Oil radiators need a threaded port at the top of one header pipe for bleeding air, and at the bottom of the other for draining. This part is the port.

Measured from the pipe's outer surface on the port's axis:
- The pipe is steel, 88.9 mm outside with a 6 mm wall, and has an 18 mm radial hole. Nothing may reach into its bore, where it would trap air.
- The plug is M12 × 1.5 with a hexagon head 22 mm across flats. Its shank is 19 mm long, and the first 4 mm under the head is a plain neck 9.8 mm across, which clears the port's thread.
- A rubber washer, 18 mm outside, 12 mm bore and 3 mm thick, seals under the head and needs 10 to 25% squeeze. A heavy hand on the spanner must not crush it.
- Test pressure is 0.2 MPa. Make 4,000 a year.

I turn it to 24 mm from S235 bar, since it has to be welded to the pipe. A spigot of 17.8 mm centres it in the 18 mm hole. The spigot is 3 mm long and ends halfway through the 6 mm wall, so the bore stays clear.

The outer face has a recess 19.5 mm across and 2.4 mm deep for the washer. The plug's 22 mm head spans the recess and stops on the steel round it. The washer is then squeezed from 3 to 2.4 mm, 20%, however hard the spanner is pulled.

The body stands 17 mm high. The 19 mm shank therefore ends 2 mm below the pipe's surface, still inside the spigot, with nearly 14 mm of full thread engaged. That height also keeps the upper threads away from the weld. The thread is tapped after welding, so heat cannot distort it.

The part in FreeCAD (millimetres):

```python
"""Boss. The spigot ends within the pipe's wall, so no air is trapped round it."""

import FreeCAD as App
import Part
from FreeCAD import Vector

THREAD = 12
BOSS_D = 24
BOSS_H = 17
SPIGOT_D = 17.8
SPIGOT_L = 3
SEAT_D, SEAT_DEPTH = 19.5, 2.4  # the head stops on the boss, with the washer squeezed 20%

boss = Part.makeCylinder(BOSS_D / 2, BOSS_H)
spigot = Part.makeCylinder(SPIGOT_D / 2, SPIGOT_L, Vector(0, 0, -SPIGOT_L))
hole = Part.makeCylinder(THREAD / 2, BOSS_H + SPIGOT_L, Vector(0, 0, -SPIGOT_L))
seat = Part.makeCylinder(SEAT_D / 2, SEAT_DEPTH, Vector(0, 0, BOSS_H - SEAT_DEPTH))

result = boss.fuse(spigot).cut(hole).cut(seat).removeSplitter()
Part.show(result)
```
